Two toothed belts run in a pocket in the side of a robot's wrist, and the pocket must be closed against dust, water jets and knocks. Measured from the main pulley's axis, the pocket has a round end of radius 72 mm there and one of radius 53 mm at 318 mm to the rear, joined by straight tangents. Pulleys and shaft ends stand up to 31 mm above the machined rim. Ten M6 threads, 15 deep, follow the pocket about 8.5 mm outside its edge: one at each end and four along each side. The cover comes off whenever a belt is changed. It carries no working load, but moves with the wrist, so it should be light; 400 a year are required.

An egg-shaped lid with a deep room and a broad rim is a simple casting, so I choose aluminium A356 in sand, faced on one side and drilled.

The room is 35 mm deep, which leaves 4 mm over the pulleys. The roof above it is 7 mm thick. Upright side walls would drag on the sand as the pattern is drawn out, so the room's walls lean inward by 1.5 degrees toward the roof. This narrows the room there by 0.9 mm on each side and still clears belts and pulleys. The rim is about 18 mm wide at its foot, enough to take the screws through the wall itself, with no outside lugs to catch on hoses or workpieces.

Each screw head sits in an 11 mm counterbore, with 28 mm of metal under it. An M6 x 40 screw then reaches 12 mm into the wrist's thread, two diameters in aluminium. The upper edge slopes inward in two steps to blunt it against knocks. Only the rim's face is milled flat, for a joint with flange sealant, so it carries 3 mm of stock.

CAD program (FreeCAD, mm):

```python
"""Belt cover."""

import math

import FreeCAD as App
import Part
from FreeCAD import Vector

STOCK = 3  # on cast faces that are machined
CLEAR_6 = 6.6

CROSS_5 = -318
BELT_ROOM = ((CROSS_5, 53), (0, 72))  # its two round ends: x, radius
BELT_SCREWS = [(CROSS_5 - 61, 0), *[(x, way * z) for x, z in ((-310, 62), (-200, 68.5), (-90, 75), (20, 78)) for way in (1, -1)], (80.5, 0)]


def polar(r, angle, centre):
    return Vector(centre[0] + r * math.cos(math.radians(angle)), centre[1] + r * math.sin(math.radians(angle)), 0)


def egg(a, ra, b, rb):
    """A wire of two circles and their common tangents."""
    way = math.degrees(math.atan2(b[1] - a[1], b[0] - a[0]))
    side = math.degrees(math.acos((ra - rb) / math.dist(a, b)))
    a1, a2 = polar(ra, way + side, a), polar(ra, way - side, a)
    b1, b2 = polar(rb, way - side, b), polar(rb, way + side, b)
    return Part.Wire([
        Part.Arc(a1, polar(ra, way + 180, a), a2).toShape(),
        Part.LineSegment(a2, b1).toShape(),
        Part.Arc(b1, polar(rb, way, b), b2).toShape(),
        Part.LineSegment(b2, a1).toShape(),
    ])


def belt_room(more, z=0):
    (rear, rear_r), (front, front_r) = BELT_ROOM
    return egg((front, 0), front_r + more, (rear, 0), rear_r + more).translated(Vector(0, 0, z))


def belt_cover_skin():
    return Part.makeLoft([belt_room(more, z) for z, more in ((-STOCK, 17.5), (32, 16.5), (39, 12), (42, 3))], True, True)


def belt_cover_rooms():
    """The room's walls lean inward by 1.5 degrees toward the roof, so that the pattern leaves the sand."""
    rooms = Part.makeLoft([belt_room(-1 - z * math.tan(math.radians(1.5)), z) for z in (-20, 35)], True, True)
    return rooms.makeFillet(6, [e for e in rooms.Edges if e.CenterOfMass.z > 34.9])


cover = belt_cover_skin().cut(belt_cover_rooms())
cover = cover.cut(Part.Face(belt_room(20)).extrude(Vector(0, 0, -10)))

screws = []
for x, y in BELT_SCREWS:
    drill = Part.makeCylinder(CLEAR_6 / 2, 30, Vector(x, y, -1))
    sink = Part.makeCylinder(11 / 2, 14.5, Vector(x, y, 28))
    screws.append(drill.fuse(sink))
cover = cover.cut(screws)

result = cover
Part.show(result)
```
